The centre frame of our underwater crawler has two side rails, 30 mm high, with inner faces 270 mm apart. Four identical members join them, welded at both ends. They carry the electronics, the deck, two of the lifting eyes and the tool. Two of them also carry a zinc anode each, which protects the frame in sea water.

On every member, round bushes 14 mm across stand upright through it, 120 mm either side of the middle. They are welded in and finished flush at the top and bottom of the rails.

The worst load is a 100 kg tool on the middle of one member: 981 N, straight down. Nothing may hang below the rails, since that would cost ground clearance. The frame floods in use and should drain when it is lifted out. Fresh water, sea water and silt are all to be expected. At 40 chassis a year we need 160.

Square tube of 30 × 30 × 3 mm matches the rails' height, so the frame is flush above and below. Each piece is a straight saw cut 270 mm long. Stainless 304 welds to the rails and is passivated with them. In sea water that alone would not keep it from pitting, so it relies on the zinc anodes. They hardly reach the inside of the tube, which wants a rinse with fresh water after use in the sea.

Two 14.1 mm holes pass through both walls at ±120 mm and take the bushes. All four tubes are drilled alike, so they can go in any position.

Once both ends are welded to the rails the tube is a closed room, so it has a 6 mm hole in the middle of the lower wall to flood and drain. That hole alone is not enough: some 150 ml of air would have no way out at the top, so the tube would not fill, and with no way in for air it would drain poorly. So every tube has a second 6 mm hole, through one side wall only, 8 mm below the top face and 100 mm from the middle. There it is clear of the rounded corner, the bush and the anode, and only the top 2 mm of the room, some 12 ml, still holds air.

The lower hole is also where the tool bends the tube most. Taken as simply supported, the moment is 981 × 270 / 4 = 66,200 N mm. On the section with the hole, about 2,130 mm³, that is 31 MPa, against a yield of some 200 MPa. At the second hole the moment is only about a quarter as large.

CAD program (build123d, mm):

```python
"""Cross tube."""

from build123d import *

TUBE, TUBE_WALL, TUBE_R = 30, 3, 4
FRAME_W = 330
CROSS_BOLT_X = 120
DRAIN = 6
VENT_X, VENT_Z = 100, TUBE / 2 - 8  # high in one side wall, where air leaves as the tube floods and enters as it drains
BUSH_D = 14  # through a tube wherever a screw enters it, fused round both ends and dressed flush
DOWN = (Align.CENTER, Align.CENTER, Align.MAX)


def tube_section(width, depth, wall, r):
    with BuildSketch() as section:
        RectangleRounded(width, depth, r)
        RectangleRounded(width - 2 * wall, depth - 2 * wall, r - wall, mode=Mode.SUBTRACT)
    return section.sketch


BUSH_HOLE = BUSH_D + 0.1
CROSS_L = FRAME_W - 2 * TUBE

with BuildPart() as tube:
    extrude(Plane.YZ * tube_section(TUBE, TUBE, TUBE_WALL, TUBE_R), CROSS_L / 2, both=True)
    with Locations((-CROSS_BOLT_X, 0), (CROSS_BOLT_X, 0)):
        Hole(BUSH_HOLE / 2)
    Cylinder(DRAIN / 2, TUBE, align=DOWN, mode=Mode.SUBTRACT)
    with Locations((VENT_X, 0, VENT_Z)):
        Cylinder(DRAIN / 2, TUBE, rotation=(-90, 0, 0), align=DOWN, mode=Mode.SUBTRACT)

result = tube.part
```
